**Background.** A rotor arm twists the cross beam of a drone's frame. At each end of the beam, a strap outside holds the beam's outer wall to the corner block. The beam is a thin box tube and would fold out of square there; this part goes inside it.

**Requirements**
- Bore of the tube: 14 mm wide, 49 mm high, straying by up to 0.7 mm, with rounded corners. Walls 3 mm.
- Takes the strap's two M5 screws through the outer wall, 13 and 37 mm above the bore's floor.
- Room along the tube: 24 mm, with the screws in the middle.
- Load: 72 N m of twist, which is up to 3.6 kN along the strap.
- Must not rattle or work loose in vibration and wet.
- 400 a year.

A solid block keeps the box square and gives the screws a deep thread. A close fit is not possible in a bore that strays by 0.7 mm, so the block is 13 × 47.4 mm, which is 1 and 1.6 mm under size. It is bedded in gap-filling methacrylate. Corners of 2 mm radius clear the tube's rounded ones.

The screws draw the block against the outer wall while the adhesive sets. At 22 mm long it has about 26 cm² of side faces; 3.6 kN over these is 1.4 MPa, which is light for such a bond.

Milling the section from 6061-T6 plate gives flat faces for bonding. The two M5 threads run through the full 13 mm, with a small countersink where the screws enter.

The model, in FreeCAD:

```python
"""Beam plug. x runs along the tube, y is the height on the drone, with the bore's floor at y = 597, and the face against the tube's outer wall is z = 0."""

import FreeCAD as App
import Part
from FreeCAD import Vector

FRAME_Z, BOX_W, BOX_H, BOX_WALL = 594, 20, 55, 3
LOW_ROW, HIGH_ROW = 610, 634  # the heights of the two screws, 13 and 37 above the bore's floor
TIE_W = 22
PLUG_PLAY, PLUG_R = (1, 1.6), 2  # across and up the extruded bore, which strays by 0.7 and has round corners: the plug is bedded in gap-filling methacrylate
Z = Vector(0, 0, 1)


def drilled(shape, d, at, way, depth, mouth):
    """Threads stand at their major diameter. mouth: the diameter of the countersink."""
    hole = Part.makeCylinder(d / 2, depth, at, way)
    countersink = Part.makeCone(mouth / 2, d / 2 - 0.1, (mouth - d) / 2 + 0.1, at, way)
    return shape.cut(hole).cut(countersink)


PLUG_H, PLUG_T = BOX_H - 2 * BOX_WALL - PLUG_PLAY[1], BOX_W - 2 * BOX_WALL - PLUG_PLAY[0]

middle = FRAME_Z + BOX_H / 2
plug = Part.makeBox(TIE_W, PLUG_H, PLUG_T, Vector(-TIE_W / 2, middle - PLUG_H / 2, -PLUG_T))
plug = plug.makeFillet(PLUG_R, [e for e in plug.Edges if abs(e.Length - TIE_W) < 1e-6])
for z in (LOW_ROW, HIGH_ROW):
    plug = drilled(plug, 5, Vector(0, z, 0), -Z, PLUG_T + 2, 5.6)

result = plug
Part.show(result)
```
